This shaft carries a shutter blade inside a vacuum chamber and a knob outside it. It turns 90° by hand, at about 0.5 N m, and must stay where it is left. Distances are from the chamber wall.

Outside:
- bushes of 12.00 mm bore at 5.8 to 13.8 mm and 34 to 42 mm
- a housing, bored 20 mm from 13.3 mm to its end at 38 mm, where the bonnet seats
- a bonnet, bored 12.1 mm, from 16 to 34 mm, for the seal
- knob: 12 mm bore from 43.5 to its floor at 64.5 mm, with an M8 set screw from above at 53.5 mm.

Inside:
- blade: 1 mm sheet with 4.5 mm holes at 62 and 72 mm. It starts at 56 mm, 4 mm above the axis, and turns down at 80.5 mm.

It goes in from outside, first. Air pressure pushes it inward with 11.5 N. No plating or trapped air. Quantity: 20 a year.

Under vacuum, air pressure pushes this shaft into the chamber, so it has a collar, 16 x 2 mm, that runs on the inner bush. The bonnet stands 0.2 mm behind it and stops it from being pulled out.

It is turned from 304, which needs no plating, and is 11.95 mm across for 0.05 mm of play in the bushes. Two grooves with a 9 mm root take 9 x 2 mm O-rings. In the 12.1 mm bore they are squeezed by 22 %, and their friction holds the blade in place.

The inner end stops at 78 mm, 2.5 mm short of the blade's crank. A flat 23 mm long, 4 mm off the axis, seats the blade. Its two M4 holes go right through, so they trap no air. The set screw's flat lies on the same side, so one milling set-up lines up knob and blade. The outer end sets the knob's height.

CAD program (build123d, mm):

```python
"""Shutter shaft."""

from functools import cache
from build123d import *

LEAD_IN = 0.8
STEM_D = 12
STEM_PLAY = 0.05
STEM_END_PLAY = 0.2
STEM_COLLAR_D = 16
STEM_COLLAR_T = 2
STEM_RING = (9, 2)
STEM_RING_DEPTHS = (10, 17)
STEM_FLAT = 5
STEM_FLAT_W = 10
BONNET_T = 4
SPIGOT_L = 22
SMALL_GROOVE_W = 2.6
HUB_GAP = 1.5
HUB_BORE_L = 21
HUB_SCREW_H = 10
HUB_FROM = BONNET_T + HUB_GAP
COLLAR_DEPTH = SPIGOT_L + STEM_END_PLAY
SHUTTER_BOSS_L, SHUTTER_REACH, SHUTTER_FLAT, SHUTTER_FLAT_L = 38, 78, 4, 23
SHUTTER_SCREWS = (-62, -72)
SHUTTER_COLLAR = SHUTTER_BOSS_L - COLLAR_DEPTH
UP = (Align.CENTER, Align.CENTER, Align.MIN)
DOWN = (Align.CENTER, Align.CENTER, Align.MAX)
ALONG_Y = Rot(-90, 0, 0)
BLADE_HOLES = [Pos(0, SHUTTER_FLAT, z) * ALONG_Y for z in SHUTTER_SCREWS]


def rims(piece, diameter):
    """The round edges of that diameter, from the lowest up."""
    return piece.edges().filter_by(GeomType.CIRCLE).filter_by(lambda e: abs(2 * e.radius - diameter) < 0.001).sort_by(Axis.Z)


def tube(outside, bore, length):
    with BuildPart() as piece:
        with BuildSketch():
            Circle(outside / 2)
            Circle(bore / 2, mode=Mode.SUBTRACT)
        extrude(amount=length)
    return piece.part


@cache
def stem_head():
    """What a shaft has in and above its bonnet, whose seat lies on z = 0: a collar, two O-ring grooves and a set screw's flat."""
    shaft = STEM_D - STEM_PLAY
    with BuildPart() as head:
        with Locations((0, 0, -COLLAR_DEPTH)):
            Cylinder(STEM_COLLAR_D / 2, STEM_COLLAR_T, align=DOWN)
            Cylinder(shaft / 2, COLLAR_DEPTH + HUB_FROM + HUB_BORE_L, align=UP)
        chamfer(rims(head, shaft)[-1], LEAD_IN)
        with Locations(*[(0, 0, -depth - SMALL_GROOVE_W / 2) for depth in STEM_RING_DEPTHS]):
            add(tube(STEM_COLLAR_D, STEM_RING[0], SMALL_GROOVE_W), mode=Mode.SUBTRACT)
        with Locations((0, STEM_FLAT, HUB_FROM + HUB_SCREW_H)):
            Box(STEM_D, STEM_D, STEM_FLAT_W, align=(Align.CENTER, Align.MIN, Align.CENTER), mode=Mode.SUBTRACT)
    return head.part


shaft = STEM_D - STEM_PLAY
with BuildPart() as spindle:
    with Locations((0, 0, SHUTTER_COLLAR)):
        Cylinder(shaft / 2, SHUTTER_COLLAR + SHUTTER_REACH, align=DOWN)
    chamfer(rims(spindle, shaft)[0], LEAD_IN)
    with Locations((0, 0, SHUTTER_BOSS_L)):
        add(stem_head())
    with Locations((0, SHUTTER_FLAT, -SHUTTER_REACH)):
        Box(STEM_D, STEM_D, SHUTTER_FLAT_L, align=(Align.CENTER, Align.MIN, Align.MIN), mode=Mode.SUBTRACT)
    with Locations(*BLADE_HOLES):
        Hole(2)  # M4

result = spindle.part
```
